Three small blades have to be carried round at 3200 rpm under a robotic mower, on a cutting circle of 180 mm. Datum: the hub's lower face, z 0, on the motor's axis.

- Hub: Ø40 flange above z 0, a Ø18 spigot 2.5 mm down, three M4 threads 14.5 mm from the axis. Torque peaks at 0.3 N m.
- Blades: 18 mm wide, 2.4 g each, reaching 26.5 mm ahead of the pivot hole and 8.5 mm behind it. Their lower face runs at z -4. Each swings freely on an M4 shoulder screw with 7 mm of thread and must be able to fold back when it hits a stone.
- A fixed shield lies above, its underside at z 9.5. The motor's shaft passes through it, and long grass must not wind onto that shaft.

It runs in wet clippings. Blades are changed several times a season. 20,000 a year.

The blade corners must reach 90 mm, which puts the pivots 63 mm from the axis. I make the disc 73 mm in radius: a blade that folds fully back then lies under it, out of the stone's way.

Steady loads are small. Each blade pulls with 0.0024 kg × 0.072 m × (335 rad/s)², about 19 N, and the rim runs at only 24 m/s. Stones set the material, so I mould it in tough PA6-GF30 and would prove it by impact test. The plate is 3 mm thick, with a 7 mm rim and nine ribs on top, which leaves the underside smooth for grass to slide on.

Blade screws are undone often and would wear out a plastic thread. Each pivot has a Ø10.5 boss with an M4 insert melted in. Round the hub a thin collar rises 8 mm above the hub's face, 1.5 mm short of the shield, and keeps grass off the shaft.

The model, in FreeCAD:

```python
"""Blade disc. z = 0 is its underside, 3 mm below the hub's lower face."""

from math import cos, radians, sin, tan

import FreeCAD as App
import Part
from FreeCAD import Vector

DRAFT = 0.6
WALL = 3.0
M4_CLEAR = 4.5
DISC_R = 73
BLADE_R = 63
BLADES = 3
HUB_D = 18
HUB_FLANGE = 40
HUB_SCREW_R = 14.5


def polar(r, angle):
    return r * cos(radians(angle)), r * sin(radians(angle))


def around(r, count, first=0):
    return [polar(r, first + 360 * k / count) for k in range(count)]


def post(d, root, tip, at=(0, 0), draft=DRAFT):
    """A round post: d across at its tip, and wider toward its root."""
    h = tip - root
    return Part.makeCone(d / 2 + h * tan(radians(draft)), d / 2, h, Vector(*at, root))


def bore(d, z0, z1, at=(0, 0)):
    return Part.makeCylinder(d / 2, z1 - z0, Vector(*at, z0))


def rib(a, b, root, tip_a, tip_b, t=2.0, draft=DRAFT):
    """A drafted rib between two places in plan, t thick at its root; its tip may slope."""
    a, b, slope = Vector(*a, 0), Vector(*b, 0), tan(radians(draft))
    way = (b - a).normalize()
    across = Vector(-way.y, way.x, 0)

    def corners(za, zb):
        da, db = abs(za - root) * slope, abs(zb - root) * slope
        ends = [(a + way * da + Vector(0, 0, za), t / 2 - da), (b - way * db + Vector(0, 0, zb), t / 2 - db)]
        points = [p + across * w for p, w in ends] + [p - across * w for p, w in ends[::-1]]
        return Part.makePolygon(points + points[:1])

    return Part.makeLoft([corners(root, root), corners(tip_a, tip_b)], True, True)


def turned(profile):
    """The solid that a profile with corners (r, z) sweeps about z."""
    points = [Vector(r, 0, z) for r, z in profile]
    face = Part.Face(Part.makePolygon(points + points[:1]))
    return face.revolve(Vector(0, 0, 0), Vector(0, 0, 1), 360)


r, ring_r = DISC_R, HUB_FLANGE / 2 + 1.2
disc = turned([(HUB_D / 2 + 0.1, 0), (r, 0), (r - 0.2, 7), (r - 2.4, 7), (r - 2.6, WALL), (HUB_D / 2 + 0.1, WALL)])
ring = turned([(ring_r, 1), (ring_r + 2.2, 1), (ring_r + 2, 11), (ring_r + 0.2, 11)])  # keeps grass off the shaft
one_rib = rib((ring_r + 1, 0), (r - 1.5, 0), 1, 8, 6)
ribs = [one_rib.rotated(Vector(0, 0, 0), Vector(0, 0, 1), 360 * k / (3 * BLADES)) for k in range(3 * BLADES)]
posts = [post(10.5, 1, 9, at) for at in around(BLADE_R, BLADES)]
disc = disc.multiFuse([ring] + ribs + posts)

for at in around(BLADE_R, BLADES):
    disc = disc.cut(bore(5, 0, 6, at)).cut(bore(4.4, 6, 9, at))  # heat-set insert M4
for at in around(HUB_SCREW_R, 3, 60):
    disc = disc.cut(bore(M4_CLEAR, 0, WALL, at))

result = disc.removeSplitter()
Part.show(result)
```
